Behind a switch box's cover, a pivoting catch keeps the cover shut while the switch is on. Design the plate that backs this catch.

The datum is the catch's spindle; x runs right and y up, seen from the front.
- Spindle: 8 mm, turns in the plate.
- Cover: three 3.2 mm hollow rivets, through 5.5 mm spacers, at (0, 19.5), (30, 19.5) and (30, −28.5).
- Return spring: runs upward from a peg on the catch at (−18, 0) and needs 36 mm between pegs. The fixed peg has a 3 mm tail, peened into your plate.

The catch is a flat arm just in front of the plate, with its hook at x = 58.5. A 100 N tug on the cover's edge presses the hook backward with 125 N, and the arm leans on your plate. Indoors; one per box, 400 boxes a year.

The arm levers over the plate's right edge, so that edge goes as far towards the hook as is useful. At x = 37 it lies 7 mm outside the rivets, and the edge load is 125 × 58.5 / 37 = 198 N.

That load falls between two rivets 48 mm apart. Counting only the outer 20 mm of a 3 mm plate, the stress is (198 × 48 / 4) / (20 × 3² / 6) = 79 MPa. DC01 carries this, so the plate stays flat, with no ribs or bends. It is laser cut and zinc plated.

The outline joins the points that do work. A body links the spindle's 8.3 mm hole and the three 3.3 mm rivet holes, and a finger rises at the upper left to the spring peg at (−18, 36). The peg's hole is 3.1 mm, close on its tail. Corners are rounded to 3 mm.

The model, in OpenSCAD:

```openscad
// Catch plate.

$fn = 96;

PLATE = 3;
PIN_HOLE = 8.3;
PEG_TAIL = 3;
PULL_SPAN = 36;  // between the pegs of a return spring
CATCH_RIVETS = [[0, 19.5], [30, 19.5], [30, -28.5]];
CATCH_PEG = -18;

CORNER = 3;
eps = 0.01;

module holes(d, points) {
    for (p = points)
        translate([p[0], p[1], -eps])
            cylinder(d = d, h = PLATE + 2 * eps);
}

// rounds outer and inner corners alike
module rounded(r) {
    offset(r = -r) offset(r = 2 * r) offset(delta = -r) children();
}

difference() {
    linear_extrude(PLATE)
        rounded(CORNER)
            polygon([
                [-9, -8], [22, -36], [37, -36], [37, 27], [6, 27],
                [-12, PULL_SPAN + 7], [-25, PULL_SPAN + 7], [-25, 26], [-9, 12]
            ]);
    holes(PIN_HOLE, [[0, 0]]);
    holes(3.3, CATCH_RIVETS);
    holes(PEG_TAIL + 0.1, [[CATCH_PEG, PULL_SPAN]]);
}
```
